An owner unscrews this cap by hand, with 3 N m at most, to clear the coin trap of a washing-machine drain pump, and draws the trap's strainer out with it. With the front face of the housing's flange as datum and depths counted inwards, the cap engages an internal thread of 4 mm pitch (55 mm minor and 58.6 mm major diameter, groove 1.7 mm wide at its root, flanks at 15°), stops on a shoulder at 13 mm and seals in a 51.2 mm bore from 14.5 to 21 mm against 0.2 bar of 90 °C suds, which is 41 N. The strainer's collar, 43.3 mm in bore, starts at 20.6 mm, has a 44.5 mm snap groove at 24 mm and two opposite 2 mm keys, and must always stop at the same angle, with its keys at 90° to the housing's inlet; the service opening is 70 mm wide, and 500,000 caps are needed a year. The thread begins 1.2 mm in front of the datum, in a ring that stands 3.5 mm proud; seen from the front, the middle of its groove is 2.5 mm deep at 90° anticlockwise from the inlet.

PP stands hot suds and moulds cheaply, with split slides for the thread and the seal groove. Their parting line crosses the groove, so flash there must be kept down.

A 47 × 2.5 mm O-ring fits the bore with 16% squeeze. The thread ridge makes 2.4 turns and overlaps the housing's by 1.55 mm. Its slope is only 4 / (π × 56.6), about 1.3°, so pressure cannot unwind it.

The grip is a bar 40 mm long. At 3 N m the fingers push with 75 N at each end. The bar stands in a dish more than 20 mm deep, so fingers reach well round it although it projects only 7 mm beyond the rim. It is cored from behind to avoid a thick section.

A 44.2 mm bead snaps into the strainer's collar, and two 2.3 mm slots take its keys. With the fixed stop, they set the strainer's angle.

CAD program (CadQuery, mm):

```python
"""Filter cap."""

from math import atan, cos, pi, radians, sin, tan
import cadquery as cq

WALL = 2.2
SHOULDER = 13
SEAL_R = 25.6
PITCH = 4
FLANK = 15
THREAD_Z = -1.5
CREST_R = 29.05
CREST_W = 1.5
RIM_R, RIM_Z, DISH_R, DISH_Z = 27.1, -4.5, 25, 19
GRIP_Z, GRIP_L, GRIP_W, GRIP_ANGLE, NOTCH_L, NOTCH_H = -11.5, 40, 5.6, 19, 11, 4
CAP_RING, CAP_RING_Z = (47, 2.5), 17
COLLAR_R, COLLAR_Z, COLLAR_H, COLLAR_BEAD = 21.5, 20.5, 3.4, 0.6
KEY_W = 2


def section(*points):
    """A closed outline of (radius, z) points, to revolve about z."""
    return cq.Workplane("XZ").polyline(points).close()


def thread(root, tip, width, z, turns):
    """A right-hand trapezoidal helix that is `width` wide at its tip and starts on +x at z."""
    foot = width / 2 + (tip - root) * tan(radians(FLANK))
    ridge = section((root, z - foot), (root, z + foot), (tip, z + width / 2), (tip, z - width / 2))
    helix = cq.Wire.makeHelix(PITCH, PITCH * turns, tip, center=cq.Vector(0, 0, z))
    return ridge.sweep(helix, isFrenet=True)


KEY_SLOTS = (
    cq.Workplane("XY", origin=(0, 0, COLLAR_Z + 0.8))
    .box(2 * COLLAR_R + 2, KEY_W + 0.3, 2 * COLLAR_H, centered=(True, True, False))
    .rotate((0, 0, 0), (0, 0, 1), -GRIP_ANGLE)
)

land, groove, cord = SEAL_R - 0.2, CAP_RING[0] / 2, CAP_RING[1]
bead_z, tail_r = COLLAR_Z + COLLAR_H, COLLAR_R - 2

grip = (
    cq.Workplane("XY", origin=(0, 0, GRIP_Z))
    .rect(GRIP_W, 2 * RIM_R)
    .extrude(DISH_Z + 1 - GRIP_Z, taper=-1)
)
grip = grip.intersect(
    section(
        (0, GRIP_Z), (GRIP_L / 2, GRIP_Z), (GRIP_L / 2 + 0.8, GRIP_Z + 0.8),
        (DISH_R + 0.5, 0), (DISH_R + 0.5, SHOULDER - 2), (tail_r, DISH_Z - 0.5),
        (13, DISH_Z + 1), (0, DISH_Z + 1),
    ).revolve()
)
notches = (
    cq.Workplane("XY", origin=(0, 0, GRIP_Z))
    .pushPoints([(-(GRIP_W + 1.2) / 2, 0), ((GRIP_W + 1.2) / 2, 0)])
    .rect(GRIP_W, NOTCH_L)
    .extrude(NOTCH_H, taper=1)
)
grip = grip.cut(notches)

# The dish wall leans inwards and runs into the floor with a large radius
dish_fillet = 11
lean = atan(0.6 / (DISH_Z - RIM_Z - 0.3))
arc_r = DISH_R - 0.6 - dish_fillet * tan((pi / 2 - lean) / 2)
arc_z = DISH_Z - dish_fillet
arc_mid = (pi / 2 + lean) / 2

cap = (
    cq.Workplane("XZ")
    .polyline([
        (0, DISH_Z + WALL), (14, DISH_Z + WALL), (tail_r - 0.1, DISH_Z + 0.6),
        (tail_r, bead_z + 2), (COLLAR_R - 0.3, bead_z + 2),
        (COLLAR_R + COLLAR_BEAD, bead_z + 0.4), (COLLAR_R + COLLAR_BEAD, bead_z),
        (COLLAR_R, bead_z - COLLAR_BEAD), (COLLAR_R, COLLAR_Z),
        (land - 0.4, COLLAR_Z - 0.1), (land, COLLAR_Z - 0.5),
        (land, CAP_RING_Z + 0.7 * cord), (groove, CAP_RING_Z + 0.65 * cord),
        (groove, CAP_RING_Z - 0.65 * cord), (land, CAP_RING_Z - 0.7 * cord),
        (land, SHOULDER), (RIM_R - 0.2, SHOULDER), (RIM_R, SHOULDER - 0.2),
        (RIM_R, RIM_Z + 0.4), (RIM_R - 0.4, RIM_Z),
        (DISH_R + 0.3, RIM_Z), (DISH_R, RIM_Z + 0.3),
        (arc_r + dish_fillet * cos(lean), arc_z + dish_fillet * sin(lean)),
    ])
    .threePointArc(
        (arc_r + dish_fillet * cos(arc_mid), arc_z + dish_fillet * sin(arc_mid)),
        (arc_r, DISH_Z),
    )
    .lineTo(0, DISH_Z)
    .close()
    .revolve()
)
cap = cap.union(grip)
cap = cap.union(
    thread(RIM_R - 0.3, CREST_R, CREST_W, THREAD_Z - 0.12 - PITCH / 6, 2.4)
    .rotate((0, 0, 0), (0, 0, 1), -60 - GRIP_ANGLE)
)
cap = cap.cut(KEY_SLOTS)

# The grip is hollow from behind, and its ends are cored from the sides, through the thread
cap = cap.cut(
    cq.Workplane("XY", origin=(0, 0, DISH_Z + WALL))
    .workplane(invert=True)
    .rect(GRIP_W - 2.4, 2 * tail_r - 1)
    .extrude(DISH_Z + WALL - GRIP_Z - NOTCH_H - 1.8, taper=1)
)
cap = cap.cut(
    cq.Workplane("XY", origin=(0, 0, GRIP_Z + NOTCH_H + 1.8))
    .workplane(invert=True)
    .pushPoints([(0, -25.5 / 2), (0, 25.5 / 2)])
    .rect(GRIP_W - 3.4, 11)
    .extrude(NOTCH_H, taper=1)
)
for side in (1, -1):
    plane = cq.Plane(
        origin=(0, side * (CREST_R + 1), (SHOULDER - 3.6) / 2),
        xDir=(1, 0, 0),
        normal=(0, -side, 0),
    )
    cap = cap.cut(
        cq.Workplane(plane).rect(GRIP_W - 2.8, SHOULDER).extrude(CREST_R - tail_r, taper=1)
    )

result = cap
```
